We need the belly pan of a palm-sized outdoor quadcopter, 200 a year. Measure from the craft's centre (x aft, y sideways) and up from the belly. Four arm feet, each within x 0.4 to 21.3 and y 11 to 18.2, rest at height 8.8; each has tapered seats, 4.6 mm at the mouth and 1.8 deep, at x 4 and 18, y 14.7, with M2 threads above. The arms, ovals of 12 by 7 about height 12 but flat underneath at 8.8 as far out as y 20, leave through the pan's sides on lines from the centre to the rotors at (±40, ±58.5). A knock puts 81 N sideways on one seat. The cover's rim, 40 mm wide and 96.3 long, lands at height 12, with M2 threads at (-43.2, ±12.3) and (43.9, ±11); its tail is notched 13.1 wide up to height 20, for the door's catch. A heat sink sits in its +y side from x 24 to 39, just above the rim, so nothing may stand on the rim there. The battery's cradle, 21.5 wide, stands between the feet. A battery door up to 20 mm wide runs from x -30.5 to 46.6; two tabs hook over the front edge and a barb catches at x 46.8, height 16, with 4.4 N. A micro USB plug of 8.5 by 10.6 enters at x -38.6, where a bung 3 mm thick otherwise shuts the opening, and cooling air at the nose, through a glued mesh of 18 by 4 by 0.2.

The arm seats decide this part, because they set where the rotors stand. Two saddles rise to 8.8 mm, and each seat gets a spigot that tapers from 4.6 to 4.1 mm over 1.6 mm. As the seat is 1.8 deep, the foot closes on the taper without bottoming. 81 N over 4.35 × 1.6 mm is 12 MPa, which PA12 carries.

At 200 a year it is printed from nylon powder, as one piece with a 1.3 mm floor. Screw heads sink into 4.6 mm pockets from below, and at least 2 mm of nylon stays under each head.

A lip 2.2 mm high and 1 mm thick locates the cover. The door's opening has 0.25 mm of play and a 0.8 mm chamfer that leads the battery in. The sill slopes 8 degrees so that the barb hooks, with a ramp below it. The USB opening is 9 × 11.2 mm at the belly, and the air slot 15 × 1.6 mm.

CAD program (build123d, mm):

```python
"""Tray."""

import math
from build123d import *

MOTOR_X, MOTOR_Y = 40, 58.5
REACH, ARM_ANGLE = math.hypot(MOTOR_X, MOTOR_Y), math.degrees(math.atan2(MOTOR_Y, MOTOR_X))
ROTORS = {"front left": (-1, -1, -1, 135.5), "front right": (-1, 1, 1, 29.5), "rear right": (1, 1, -1, 135), "rear left": (1, -1, 1, 33)}
SIDES = (-1, 1)
WALL = 1.2
PLAY = 0.25
M2_CLEAR = 2.4
HEAD_POCKET = 4.6
POST_D = 6.4
RIM_Z = 12
DECK_Z = 42
NOSE_X = -48
TAIL_X = 48.5
RIM_Y = 20
FRONT_CREASE, REAR_CREASE, NOSE_TAPER, TAIL_TAPER = -22.5, 25, 0.19, 0.21
CORNER_R = 3
CANOPY_SCREWS = [(x, s * y) for x, y in ((-43.2, 12.3), (43.9, 11)) for s in SIDES]
CANOPY_BOSS_D = 6
CANOPY_SEAT_Z = 10
ARM_W, ARM_H = 12, 7
FOOT_X1 = 21.3
FOOT_Y1 = 18.2
FOOT_Z0 = -3.2
FOOT_Z1 = 2
FOOT_SCREW_XS, FOOT_SCREW_Y, FOOT_RAMP, FOOT_PLAY = (4, 18), 14.7, 1.8, 0.2
SPIGOT_D, SPIGOT_TIP_D, SPIGOT_H = 4.6, 4.1, 1.6
HULL = [(0, 14, -21, 22, -42, 10.6, 48.1, 9.8), (7.4, 19.4, -21, 22, -46.5, 13.1, 48.1, 13), (RIM_Z, 19.5, FRONT_CREASE, REAR_CREASE, -47.4, 14.7, 48.1, 14.6)]
FLOOR, LIP_H, LIP_T, FLANGE_T = 1.3, 2.2, 1, 1.2
SADDLE_X = 21.2
SADDLE_Z = 6.8
BED_Z = RIM_Z + FOOT_Z0
RAIL_Z = 18.8
VENT_W, INLET_L, INLET_Z, MESH, MESH_R, MESH_T = 1.6, 15, 9.7, (18, 4), 1, 0.2  # the air comes in at the nose, through a mesh
USB_X, USB_OPENING, USB_R, USB_COLLAR = -38.6, (9, 11.2), 0.5, 1  # takes a micro USB plug's largest body, 8.5 x 10.6
BUNG_T = 3
BUNG_Z = 0.1
USB_LEDGE = 0.8
MOUTH_LEAD = 0.8  # chamfer round the battery's opening
CELL_D = 18.4
CELL_L = 65
CELL_X0 = -29.5
CELL_X1 = CELL_X0 + CELL_L
STRIP_T = 0.2
SLEEVE_T = 0.2
INSULATOR_T = 0.3
CAP_T = 1
CAP_X = CELL_X1 + STRIP_T + CAP_T
PACK_X0, PACK_X1 = CELL_X0 - STRIP_T - INSULATOR_T - SLEEVE_T, CAP_X + SLEEVE_T
PACK_R = CELL_D / 2 + SLEEVE_T
CRADLE_T = 1.1
WELL_X0 = PACK_X0 - 0.3
WELL_X1 = PACK_X1 + 0.3
WELL_Y = PACK_R + PLAY
CRADLE_Y = WELL_Y + CRADLE_T
HATCH_Y = 10
HATCH_NECK_Y = 7.45
HATCH_END = 46.6
HATCH_R = 1.3
SNAP_W = 8
SNAP_HOOK = 8
SNAP_TOP = 19.2
SILL_X, SILL_END, SILL_Y, SILL_Z, SILL_H, SILL_RAMP = 46.8, 48.9, 6.3, 16, 2.8, 1.8
SINK_X = 32
SINK_L = 14
UP = (Align.CENTER, Align.CENTER, Align.MIN)
FLIP = Location((0, 0, 0), (180, 0, 0))


def block(x0, x1, y0, y1, z0, z1):
    """A box between its six faces."""
    return Solid.make_box(abs(x1 - x0), abs(y1 - y0), abs(z1 - z0), Plane((min(x0, x1), min(y0, y1), min(z0, z1))))


def arm_place(sx, sy):
    return Location((0, 0, RIM_Z), math.degrees(math.atan2(sy * MOTOR_Y, sx * MOTOR_X)))


def inlet_plane(depth):
    """On the upper facet of the tray's nose, that deep; its z points out."""
    (z0, x0), (z1, x1) = ((row[0], row[4]) for row in HULL[1:])
    out = Vector(z0 - z1, 0, x1 - x0).normalized()
    return Plane(Vector(x0 + (x1 - x0) * (INLET_Z - z0) / (z1 - z0), 0, INLET_Z) - out * depth, x_dir=(0, -1, 0), z_dir=out)


ARM_PLACES = [arm_place(sx, sy) for sx, sy, _, _ in ROTORS.values()]
ARM_SCREWS = [(sx * x, sy * FOOT_SCREW_Y) for sx, sy, _, _ in ROTORS.values() for x in FOOT_SCREW_XS]


def rim_outline(inset, nose, tail):
    """Corners of the canopy's plan at its rim, between x = nose and x = tail."""
    half = [(nose, RIM_Y - (FRONT_CREASE - nose) * NOSE_TAPER), (FRONT_CREASE, RIM_Y), (REAR_CREASE, RIM_Y), (tail, RIM_Y - (tail - REAR_CREASE) * TAIL_TAPER)]
    return [(x, inset - y) for x, y in half] + [(x, y - inset) for x, y in half[::-1]]


def corner_blocks(grow):
    """Plan of the four screw bosses, each tied into its corner of the canopy."""
    with BuildSketch(Plane.XY.offset(RIM_Z)) as plan:
        r = CANOPY_BOSS_D / 2 + grow
        for x, y in CANOPY_SCREWS:
            with Locations((x + math.copysign(8 - r, x), y + math.copysign(8 - r, y))):
                RectangleRounded(16, 16, r)
    return plan.sketch


def hull(inset):
    """The tray as one solid, inset from its skin."""
    with BuildPart() as body:
        for z, y, front, rear, nose, nose_y, tail, tail_y in HULL:
            half = [(nose + inset, nose_y - inset), (front, y - inset), (rear, y - inset), (tail - inset, tail_y - inset)]
            if inset and z == 0:  # the floor's top, where the sloping sides have spread a little
                z, half = FLOOR, [(x, w + 0.4) for x, w in half]
            elif inset and z == RIM_Z:
                z -= FLANGE_T
            with BuildSketch(Plane.XY.offset(z)) as plan:
                Polygon(*[(x, -w) for x, w in half], *[(x, w) for x, w in half[::-1]], align=None)
                fillet([v for v in plan.vertices() if abs(v.X) > 35], CORNER_R - inset)
        loft(ruled=True)
    return body.part


def lip_plan(inset):
    with BuildSketch(Plane.XY.offset(RIM_Z)) as plan:
        Polygon(*rim_outline(inset, NOSE_X + inset + 0.2, TAIL_X - inset), align=None)
    return plan.sketch


def hatch_plan(grow):
    with BuildSketch() as plan:
        half = [(WELL_X0 - grow, HATCH_Y + grow), (WELL_X1 + 0.3 + grow, HATCH_Y + grow), (WELL_X1 + 3.5 + grow, HATCH_NECK_Y + grow), (HATCH_END + grow, HATCH_NECK_Y + grow)]
        Polygon(*[(x, -y) for x, y in half], *[(x, y) for x, y in half[::-1]], align=None)
        fillet(plan.vertices(), HATCH_R + grow)
    return plan.sketch


def arm_oval(grow):
    """The oval of an arm, from its foot to the motor's axis; ramps lead from the foot's flat faces up to its full height."""
    with BuildPart() as oval:
        with BuildSketch(Plane.YZ):
            Ellipse(ARM_W / 2 + grow, ARM_H / 2 + grow)
        extrude(amount=REACH)
        with BuildSketch(Plane.YZ.rotated((0, 0, -ARM_ANGLE))):
            top, bottom, wall = FOOT_Z1 + grow, FOOT_Z0, RIM_Y + PLAY
            Polygon((-ARM_W, -ARM_H), (wall + 2 * ARM_H, -ARM_H), (wall, bottom), (FOOT_SCREW_Y, bottom), (FOOT_SCREW_Y, top), (FOOT_Y1, top),
                    (FOOT_Y1 + 2 * FOOT_RAMP, top + 2 * FOOT_RAMP), (-ARM_W, ARM_H), align=None)
        extrude(amount=REACH, both=True, mode=Mode.SUBTRACT)
    return oval.part


def arm_beds():
    """What the saddles leave free: a trough on each side for the feet, and the ways of the arms through its wall."""
    with BuildPart() as beds:
        add(block(-FOOT_X1 - FOOT_PLAY, FOOT_X1 + FOOT_PLAY, -FOOT_Y1 - FOOT_PLAY, FOOT_Y1 + FOOT_PLAY, BED_Z, RAIL_Z))
        oval = arm_oval(FOOT_PLAY)
        for place, (_, _, hand, _) in zip(ARM_PLACES, ROTORS.values()):
            add(place * (oval if hand < 0 else mirror(oval, Plane.XZ, mode=Mode.PRIVATE)))
    return beds.part


def sill_z(x):
    """Height of the sloping face on which the hatch's barb hooks."""
    return SILL_Z - (x - SILL_X) * math.tan(math.radians(SNAP_HOOK))


lip_inset, slot_y, usb_top = WALL + PLAY + 0.15, SNAP_W / 2 + 0.5, BUNG_Z + BUNG_T + USB_LEDGE
with BuildPart() as fittings:  # saddles, screw posts and the collar of the USB opening, clear of the cradle
    add(block(-SADDLE_X, SADDLE_X, -RIM_Y, RIM_Y, SADDLE_Z, RIM_Z))
    Box(2 * WELL_X1, 2 * (CRADLE_Y + PLAY), 2 * DECK_Z, mode=Mode.SUBTRACT)
    with Locations(*CANOPY_SCREWS, *ARM_SCREWS):
        Cylinder(POST_D / 2, RIM_Z, align=UP)
    with BuildSketch():
        with Locations((USB_X, 0)):
            RectangleRounded(*(size + 2 * USB_COLLAR for size in USB_OPENING), USB_R + USB_COLLAR)
    extrude(amount=usb_top)
    add(hull(0), mode=Mode.INTERSECT)
with BuildPart() as mouth:  # the battery's opening, with its lead-in
    extrude(hatch_plan(PLAY), amount=FLOOR)
    loft([hatch_plan(PLAY + MOUTH_LEAD), hatch_plan(PLAY).moved(Location((0, 0, MOUTH_LEAD)))], ruled=True)
with BuildPart() as tray:
    add(hull(0))
    extrude(lip_plan(lip_inset), amount=LIP_H)  # lip that locates the canopy
    add(hull(WALL + 0.1), mode=Mode.SUBTRACT)
    extrude(lip_plan(lip_inset + LIP_T), amount=LIP_H, both=True, mode=Mode.SUBTRACT)
    extrude(corner_blocks(PLAY), amount=LIP_H, mode=Mode.SUBTRACT)
    add(block(-SADDLE_X - 2 * PLAY, SADDLE_X + 2 * PLAY, -RIM_Y, RIM_Y, RIM_Z, RAIL_Z), mode=Mode.SUBTRACT)
    add(block(SADDLE_X, SINK_X + SINK_L / 2 + 2, 0, RIM_Y, RIM_Z, RAIL_Z), mode=Mode.SUBTRACT)  # under the heat sink
    add(fittings.part)
    add(arm_beds(), mode=Mode.SUBTRACT)
    with Locations(*[(x, y, BED_Z) for x, y in ARM_SCREWS]):  # spigots that set the angle of each arm
        Cone(SPIGOT_D / 2, SPIGOT_TIP_D / 2, SPIGOT_H, align=UP)
    for spots, seat in ((ARM_SCREWS, SADDLE_Z), (CANOPY_SCREWS, CANOPY_SEAT_Z)):
        with Locations(*[Location((x, y, 0)) * FLIP for x, y in spots]):
            CounterBoreHole(M2_CLEAR / 2, HEAD_POCKET / 2, seat, seat + 4)
    add(mouth.part, mode=Mode.SUBTRACT)
    add(block(SILL_X, SILL_END, -SILL_Y, SILL_Y, RIM_Z - FLANGE_T, SNAP_TOP))  # frame of the sill
    with BuildSketch(Plane.XZ):  # thumb slot in the tail, and the sill across it, with the ramp that bends the snap aside as the hatch is pushed home
        with Locations((HATCH_END - 2, 0)):
            Rectangle(5, DECK_Z, align=Align.MIN)
        Polygon((SILL_X, SILL_Z), (SILL_X, SILL_Z - 0.6), (SILL_X + SILL_RAMP, SILL_Z - SILL_H), (SILL_END, SILL_Z - SILL_H), (SILL_END, sill_z(SILL_END)), align=None, mode=Mode.SUBTRACT)
    extrude(amount=slot_y, both=True, mode=Mode.SUBTRACT)
    with BuildSketch(inlet_plane(0)):  # air inlet, in the recess of its mesh
        SlotOverall(INLET_L, VENT_W)
    extrude(amount=-3 * WALL, mode=Mode.SUBTRACT)
    with BuildSketch(inlet_plane(MESH_T)):
        RectangleRounded(*(size + FOOT_PLAY for size in MESH), MESH_R)
    extrude(amount=WALL, mode=Mode.SUBTRACT)
    for ledge, height in ((0, BUNG_Z + BUNG_T), (USB_LEDGE, usb_top)):  # USB opening; two ledges stop the bung
        with BuildSketch():
            with Locations((USB_X, 0)):
                RectangleRounded(USB_OPENING[0], USB_OPENING[1] - 2 * ledge, USB_R)
        extrude(amount=height, mode=Mode.SUBTRACT)

result = tray.part
```
